This is the pivot for one jaw of a bolt cutter. Measure from the outer face of the front strap. The front strap fills 0 to 4.76 mm, the jaw runs in the gap up to 12.96 mm, and the rear strap ends at 17.72 mm. All three have 10 mm holes, and the jaw is 8 mm thick. Behind the rear strap come a plain washer, 1.6 mm thick with an 8.4 mm bore, and an M8 lock nut 9.2 mm high.

In a cut the jaw pushes sideways with 31 kN, and the straps hold half each. The nut has to be fully tight while the jaw still swings freely, and the fitter has a spanner on the nut side only. The tool gets wet. Two go into every cutter, so 120,000 a year.

A tight nut and a free jaw call for a shoulder. The 9.9 mm shank is 17.72 mm long, exactly the two straps and the gap, so washer and nut clamp on its end and leave the jaw its 0.2 mm of side play.

The shear in the shank is 31,000 / (2 × 77 mm²) = 201 MPa, which 23MnB4 hardened to 42 HRC bears easily.

With no spanner at the front, the head can be a low round one, 13 mm across and 3 mm high. A 4 mm knurled neck under it is pressed into the front strap and stops the bolt from turning. The knurl is rolled on a 10.1 mm blank and stands 0.4 mm over the hole.

The M8 end brings the length to 30 mm, so about 1.5 mm shows beyond the nut. At this volume the bolt is cold headed, with thread and knurl rolled, then hardened and blackened.

The part in FreeCAD (millimetres):

```python
"""Jaw bolt."""

import FreeCAD as App
import Part
from FreeCAD import Vector

PIVOT_D = 10
PIN_PLAY = 0.1
STRAP_T = 4.76
STRAP_GAP = 8.2
THREAD_D = 8
TIP_CHAMFER = 0.6
CAP_D, CAP_H, CAP_R, JAW_BOLT_L = 13, 3, 1, 30
KNURL_D, KNURL_L = 10.1, 4  # keeps the round head from turning
STACK = 2 * STRAP_T + STRAP_GAP  # the jaw bolt's shoulder is this long: nut and washer tighten on it and leave the jaws free

bolt = Part.makeCylinder(CAP_D / 2, CAP_H)
bolt = bolt.makeFillet(CAP_R, [e for e in bolt.Edges if e.CenterOfMass.z > CAP_H - 0.01])
for d, length in (KNURL_D, KNURL_L), (PIVOT_D - PIN_PLAY, STACK), (THREAD_D, JAW_BOLT_L):
    bolt = bolt.fuse(Part.makeCylinder(d / 2, length, Vector(0, 0, -length)))
bolt = bolt.removeSplitter()
bolt = bolt.makeChamfer(TIP_CHAMFER, [e for e in bolt.Edges if e.CenterOfMass.z < -JAW_BOLT_L + 0.01])

result = bolt
Part.show(result)
```
